- 10,000 a year, for a floor-standing bath mixer. It holds up the mixer's body and hides two hoses. No water touches its inside.
- Datum: its lower face.
- Foot: male thread M37 × 1, 20 mm long, above a flat shoulder at 0.
- Body: male thread M37 × 1, 14 mm long, below a flat shoulder at 667 mm.
- A floor cover with a 40.6 mm hole and a rubber ring made for a 40 mm shaft slides along it.
- The hoses' ferrules reach 16.4 mm from the axis near the top.
- Load: 150 N sideways, 1055 mm above the datum.
- In full view in a bathroom, wiped with household cleaners.

The cover's ring fixes the outside at 40 mm and the two shoulders fix the length at 667 mm. What is left to choose is the wall.

I take drawn C260 brass tube with a 2 mm wall, a stock size. Its 36 mm bore is close to the minor diameter of an M37 × 1 thread, so cutting the thread removes little, and the ferrules have 1.6 mm to spare. Over the thread 1.5 mm of wall remains: 1680 mm³ of section modulus against 158 N·m, or 94 MPa. Hard-drawn tube carries that, so nothing is brazed to it, which would soften it. But drawing leaves stresses in the tube, and stressed C260 can crack in the ammonia of some household cleaners. An hour at about 260 °C relieves them and leaves the tube hard. So it is sawn, stress-relieved, faced, bored, threaded, polished and chromed.

Both threads run 22 mm deep. That is longer than either male thread, so each end face pulls up hard on its shoulder. The outer edges get a 0.3 mm chamfer, small enough to keep the joint lines fine.

CAD program (CadQuery, mm):

```python
"""Column."""

import cadquery as cq

FLOOR = 40  # the finished floor; the heights named here count from the bottom of the recess for the pipes, but the column is drawn from its own lower face, z = 0
AXIS_Z = FLOOR + 742
COLUMN_D, COLUMN_WALL, TUBE_EDGE = 40, 2, 0.3
BODY_DOWN = 55
PLATE_H = 8
HAT_H = 12
TAIL_D = 37
COLUMN_THREAD = 22
FLANGE_Z = FLOOR + PLATE_H
COLUMN_Z = FLANGE_Z + HAT_H
COLUMN_L = AXIS_Z - BODY_DOWN - COLUMN_Z

column = (
    cq.Workplane("XY")
    .circle(COLUMN_D / 2)
    .extrude(COLUMN_L)
    .edges("%CIRCLE")
    .chamfer(TUBE_EDGE)
    .faces(">Z")
    .workplane()
    .hole(COLUMN_D - 2 * COLUMN_WALL)
    .faces("<Z")
    .workplane()
    .hole(TAIL_D, COLUMN_THREAD)
    .faces(">Z")
    .workplane()
    .hole(TAIL_D, COLUMN_THREAD)
)

result = column
```
